Guests see this panel behind the dishes: it closes the tray side of a serving robot's rear column. Measured from the floor and the turning axis, two uprights 40 mm wide stand behind it at x ±65, with their faces at y 210.5. Steel tray brackets are screwed through it into them with M5 screws at heights 337, 537, 757 and 977, and at x 0 on each level a contact block about 9 × 6 mm and its lead pass through. The shell behind has an inner radius of 263.8 mm and an opening about 260 to 280 mm wide that ends in a round top at 1,151. The shell offers screw bosses at y 223.5: (±100, 1,102), (±110, 950), (±110, 925) and (±110, 795). At the foot, foam on a spill basin presses against it between z 306 and 320. Soup and wiping are daily. Make 8,000 a year.

Brackets, foam and cleaning cloths all want a plain flat face, so the panel is flat at y 207.5. It is 3 mm thick and lies directly on the uprights. The foot is at z 296, which puts the whole foam strip on flat wall.

Round the edge the panel rolls back and passes 0.3 mm inside the shell. No raw edge shows, and drips run down the face.

It is moulded in black ABS, pulled square to the face, so all holes come from the mould. Bracket screws get 6.2 mm holes and the contact leads 13 mm. Eight sunk wells take tapping screws into the shell's bosses, with their heads below the surface. The gate lies where a bracket hides its scar.

The brackets clamp through the ABS. That saves eight spacers, but the plastic can creep, so the screws need thread lock and a long-term test.

The part in CadQuery (millimetres):

```python
"""Rear liner."""

import math
import cadquery as cq

Y = cq.Vector(0, 1, 0)
Z = cq.Vector(0, 0, 1)
SIDES = (1, -1)
WALL = 3
DRAFT = 1
CLEAR = {3: 3.4, 4: 4.5, 5: 5.5, 6: 6.6, 8: 9}  # clearance holes
BODY_R = 267
SHELL_WALL = 3.2  # the melt runs farther in the rear shell
REAR_EDGE = [(132, 440), (128, 570), (130, 720), (136, 860), (141, 990), (139, 1055), (126, 1102), (96, 1133), (50, 1148), (0, 1151)]
LINER_Y, LINER_Z, LINER_ROLL = 207.5, 296, (34, 62)  # tray-side face, foot, rounded edge across and deep
UPRIGHT_X = 65
LINER_SCREWS = [(100, 1102), (110, 950), (110, 925), (110, 795)]  # x, z in the rear column
LEVELS = (348, 548, 768, 988)  # tops of the mats
TIER_SCREW_Z = -11
LEAD_HOLE = 13
LEAD_Z = -11


def tan(degrees):
    return math.tan(math.radians(degrees))


def peg(point, way, d, length, draft=DRAFT):
    """A cone that is d across at the point and narrows along the way."""
    return cq.Solid.makeCone(d / 2, d / 2 - length * tan(draft), length, cq.Vector(point), way)


def mirrored(rows):
    """Points (x, z) of the right half, up to the middle, and on down the left."""
    return [*rows, *((-x, z) for x, z in rows[::-1] if x)]


LINER_SEATS = [(s * x, LINER_Y + 16, z) for x, z in LINER_SCREWS for s in SIDES]


def column_pan(inset):
    """The solid of a liner: flat toward the trays, rolled at its edge to pass just inside the shell's rim."""
    wide, deep = LINER_ROLL
    edge = cq.Edge.makeSpline([cq.Vector(x, z, 0) for x, z in mirrored([(142, 250 - inset), (139, 340), *REAR_EDGE])])
    spots = [(edge.positionAt(k / 70), Z.cross(edge.tangentAt(k / 70))) for k in range(71)]

    def roll(x):
        depth = math.sqrt((BODY_R - WALL) ** 2 - x * x) - LINER_Y
        return wide * (1 - math.sqrt(1 - (1 - depth / deep) ** 2))

    wires = []
    for a in map(math.radians, range(0, 88, 12)):
        y = LINER_Y + inset + (deep - inset) * (1 - math.cos(a)) * 1.06
        flat = [p + n * (wide - (wide - inset) * math.sin(a) - roll(p.x) + 0.5) for p, n in spots]
        points = [cq.Vector(p.x, y, p.y) for p in flat]
        wires.append(
            cq.Wire.assembleEdges(
                [
                    cq.Edge.makeSpline(points, parameters=[float(k) for k in range(71)]),
                    cq.Edge.makeLine(points[-1], points[0]),
                ]
            )
        )
    return cq.Solid.makeLoft(wires)


body = cq.Workplane("XY", origin=(0, 0, LINER_Z)).circle(BODY_R - SHELL_WALL - 0.3).extrude(1200 - LINER_Z)
liner = cq.Workplane(obj=column_pan(0)).cut(column_pan(WALL)).intersect(body)

holes = [peg((s * UPRIGHT_X, LINER_Y - 1, z + TIER_SCREW_Z), Y, 6.2, 5) for s in SIDES for z in LEVELS]
holes += [peg((0, LINER_Y - 1, z + LEAD_Z), Y, LEAD_HOLE, 5) for z in LEVELS]

# sunk screw seats: each cup ends in the middle of the wall
middle = column_pan(WALL / 2)
for x, y, z in LINER_SEATS:
    cup = cq.Workplane(obj=peg((x, y, z), -Y, 14, 20, -DRAFT)).intersect(middle)
    liner = liner.union(cup)
    holes.append(peg((x, y - 2.5, z), -Y, 9.4, 22, -DRAFT))
    holes.append(peg((x, y + 1, z), -Y, CLEAR[4], 4, -DRAFT))

for hole in holes:
    liner = liner.cut(hole)

result = liner
```
